Chips must be kept out of the gears of a lathe chuck from behind, and the gear ring inside must be stopped well before it has drifted back by 0.28 mm, where its teeth bind. Heights run forward from the mounting face. The cavity is 71 mm across; its central hub, 39 mm outside with a 22 mm bore for bar, ends at 10 mm with three M4 threads on a 30.5 mm circle, midway between the pinion shafts, for screws with heads 8 mm across and 3.1 mm high. A back plate's spigot reaches in to 3 mm. The ring's rear land lies at 29.5 mm, from 40 to 47 mm across, with gear teeth outside it. Three pinion shafts cross at 21 mm, 120° apart, widening from 6 mm at a radius of 20 mm to 9.2 mm at 23.5 mm. In use the gears push the ring forward, away from this part. Oil and coolant are present; 5,000 a year.

Since the gears push the ring away, the stop carries little, and a moulding in glass-filled PA6 will do. One shot gives the disc, the screw flange and the stop, with no machining.

The disc is 70.6 mm across, 0.2 mm clear of the cavity all round, and starts at 4 mm, clear of the spigot. The flange is set forward to seat on the hub's end, so the screw heads stay 4.4 mm above the mounting face. Its 22.6 mm bore clears the bar.

A skirt round the hub, 39.4 mm inside, rises to 29.4 mm and leaves the ring a gap of 0.1 mm. At its tip it is 44.4 mm across, so it stays inside the gear teeth. Three notches, 10 mm wide and open at the top, let it slide past the pinion shafts.

Walls are about 2.5 mm with 0.75° of draft, and the notches flare by 5° a side. A small flat on the rim keeps the gate's scar off the cavity wall.

CAD program (CadQuery, mm):

```python
"""Back cover. Shuts the cavity against chips; its skirt is the scroll's rear bearing, and stops it before the gears lose their backlash.
The scroll is the gear ring. Z = 0 is the disc's rear face, 4 mm forward of the mounting face; +Z runs forward."""

import cadquery as cq
from math import cos, radians, sin, tan

HUB_Z = 10
JAW_ANGLES, PINION_ANGLES = (60, 180, 300), (0, 120, 240)
PINION_Z = 21
SCROLL_BACK = 8.5
COVER_Z, COVER_D, COVER_BORE, COVER_WALL, COVER_DRAFT = 4, 70.6, 22.6, 2.5, 0.75
SKIRT_BORE, SKIRT_GAP, NOTCH_W, NOTCH_DRAFT, COVER_FILLET, GATE_FLAT = 39.4, 0.1, 10, 5, 0.7, 0.6
SKIRT_TOP = PINION_Z + SCROLL_BACK - SKIRT_GAP
SCREW_CIRCLE = 30.5
SCREW_CLEAR = 4.5


def polar(r, angle):
    return r * cos(radians(angle)), r * sin(radians(angle))


SCREW_PLACES = [polar(SCREW_CIRCLE / 2, angle) for angle in JAW_ANGLES]

lean, w = tan(radians(COVER_DRAFT)), COVER_WALL
seat, top = HUB_Z - COVER_Z, SKIRT_TOP - COVER_Z
r, bore, inside, outside = COVER_D / 2, COVER_BORE / 2, SKIRT_BORE / 2, SKIRT_BORE / 2 + w + (top - w) * lean
cover = (
    cq.Workplane("XZ")
    .polyline([(inside + (seat - w) * lean, 0), (r, 0), (r - w * lean, w), (outside, w), (inside + w, top),
               (inside + (top - seat) * lean, top), (inside, seat), (bore + w * lean, seat), (bore, seat - w), (inside, seat - w)])
    .close()
    .revolve(360, (0, 0), (0, 1))
    .edges("%CIRCLE")
    .filter(lambda edge: w - 0.01 < edge.Center().z < seat + 0.01 and inside - 1 < edge.radius() < outside + 1)
    .fillet(COVER_FILLET)
)
# a flat keeps the gate's scar off the body
cover = cover.cut(cq.Workplane("XY", origin=(r, 0, 0)).box(2 * GATE_FLAT, r, 2 * w))
cover = cover.cut(
    cq.Workplane("XY", origin=(0, 0, seat)).pushPoints(SCREW_PLACES).circle(SCREW_CLEAR / 2).extrude(-w)
)

# Notches in the skirt clear the pinions' pilots
notch = PINION_Z - COVER_Z - NOTCH_W / 2
flare = NOTCH_W / 2 + (top - notch) * tan(radians(NOTCH_DRAFT))
outline = (
    cq.Sketch()
    .polygon([(-NOTCH_W / 2, notch), (NOTCH_W / 2, notch), (flare, top), (-flare, top), (-NOTCH_W / 2, notch)])
    .vertices("<Y")
    .fillet(2 * COVER_FILLET)
    .reset()
)
cutter = cq.Workplane("YZ").placeSketch(outline).extrude(r)
for angle in PINION_ANGLES:
    cover = cover.cut(cutter.rotate((0, 0, 0), (0, 0, 1), angle))

result = cover
```
